A small robot arm beside an MRI magnet is turned by a worm. This is the wheel that the worm drives.

- Worm: stainless, one start, right hand, module 0.7, 20° pressure angle, 9 mm pitch diameter. Its axis crosses the shaft's at 90°, 15 mm away.
- Ratio 30:1.
- Along the shaft from the arm's middle: the worm's axis is at 16 mm, the arm's boss ends at 7 mm, and a bearing starts at 19.5 mm. Only the bearing's inner ring, 6.9 mm across, may be touched.
- Shaft: 4.98 mm, with a 1.98 mm cross hole at 10 mm, into which a 2 mm pin is pressed.
- Torque 0.6 N m, peak 1.2 N m; the arm swings 20° each way.
- Little play, grease only, nothing magnetic.

Yearly need: 120.

Against a stainless worm I want a softer metal that slides well and isn't magnetic: phosphor bronze. The blank is turned and reamed, then hobbed, and the wheel is lapped in with its worm.

Thirty teeth of module 0.7 give the ratio and the 15 mm centre distance. They lean 4.4° to match the worm's lead, and are thinned by 0.07 mm. Their pitch radius is drawn as 10.53 mm, 0.03 mm more than the worm needs at 15 mm; that takes up 2 × 0.03 × tan 20° = 0.02 mm and leaves 0.05 mm of backlash. The face is 6 mm wide. At 1.2 N m the tooth force is 1.2/0.0105 = 114 N, and one tooth root sees about 114/(6 × 0.7 × 0.36) = 75 MPa.

A 12 mm hub on the arm's side gives the cross pin metal to sit in, at 10 mm. On the other side a 6.8 mm boss ends at 19.45 mm, so that it meets only the bearing's inner ring. Hub and boss leave 0.05 mm at each end, and the cross pin sets the wheel's place.

The model, in CadQuery:

```python
"""Worm wheel. Bronze, lapped in with its worm and greased."""

import math
import cadquery as cq

CHEEKS = ((20, 42, -14, -8), (20, 36, 20.5, 26.5))  # the two walls that hold the shaft's bearings; the last two numbers of each run along the shaft, from the arm's middle
ARM_W = 13
MODULE = 0.7
TEETH = 30
WORM_D = 9
WHEEL_W = 6
WHEEL_T = 16
HUB_PIN_T = 10
BACKLASH = 0.07
HELIX = math.degrees(math.atan(MODULE / WORM_D))


def polar(r, angle):
    return r * math.cos(math.radians(angle)), r * math.sin(math.radians(angle))


HUB_PIN_SEAT = 1.98
WHEEL_PITCH_R = MODULE * TEETH / 2 / math.cos(math.radians(HELIX))


def involute_outline(plane):
    base, tip, root = WHEEL_PITCH_R * math.cos(math.radians(20)), WHEEL_PITCH_R + MODULE, WHEEL_PITCH_R - 1.25 * MODULE

    def half(r):
        rolled = [math.tan(a) - a for a in (math.radians(20), math.acos(min(base / r, 1)))]
        return math.degrees(math.pi / 2 / TEETH - BACKLASH / 2 / WHEEL_PITCH_R + rolled[0] - rolled[1])
    radii = [root, *(base + (tip - base) * k / 4 for k in range(1, 5))]
    sketch = plane.moveTo(*polar(root, -half(root)))
    for k in range(TEETH):
        a = 360 * k / TEETH
        sketch = (
            sketch
            .spline([polar(r, a - half(r)) for r in radii[1:]], includeCurrent=True)
            .lineTo(*polar(tip, a + half(tip)))
            .spline([polar(r, a + half(r)) for r in reversed(radii[:-1])], includeCurrent=True)
            .lineTo(*polar(root, a + 360 / TEETH - half(root)))
        )
    return sketch.close()


def wheel_hub(low, high):
    return (
        cq.Workplane("XY", origin=(0, 0, low))
        .circle(6).extrude(WHEEL_T - low)
        .faces(">Z").workplane()
        .circle(3.4).extrude(high - WHEEL_T)
    )


low, high = ARM_W / 2 + 0.55, CHEEKS[1][2] - 1.05
twist = math.degrees(WHEEL_W * math.tan(math.radians(HELIX)) / WHEEL_PITCH_R)
wheel = (
    involute_outline(cq.Workplane("XY", origin=(0, 0, WHEEL_T - WHEEL_W / 2)))
    .twistExtrude(WHEEL_W, twist)
    .rotate((0, 0, 0), (0, 0, 1), -twist / 2)
)
shaft_bore = cq.Workplane("XY").circle(5 / 2).extrude(high)
pin_bore = cq.Workplane("XZ", origin=(0, 7, HUB_PIN_T)).circle(HUB_PIN_SEAT / 2).extrude(14)

result = (
    wheel.union(wheel_hub(low, high))
    .cut(shaft_bore)
    # The chamfer at the mouth of a hole.
    .faces("<Z").edges(cq.selectors.RadiusNthSelector(0)).chamfer(0.3)
    .cut(pin_bore)
)
```
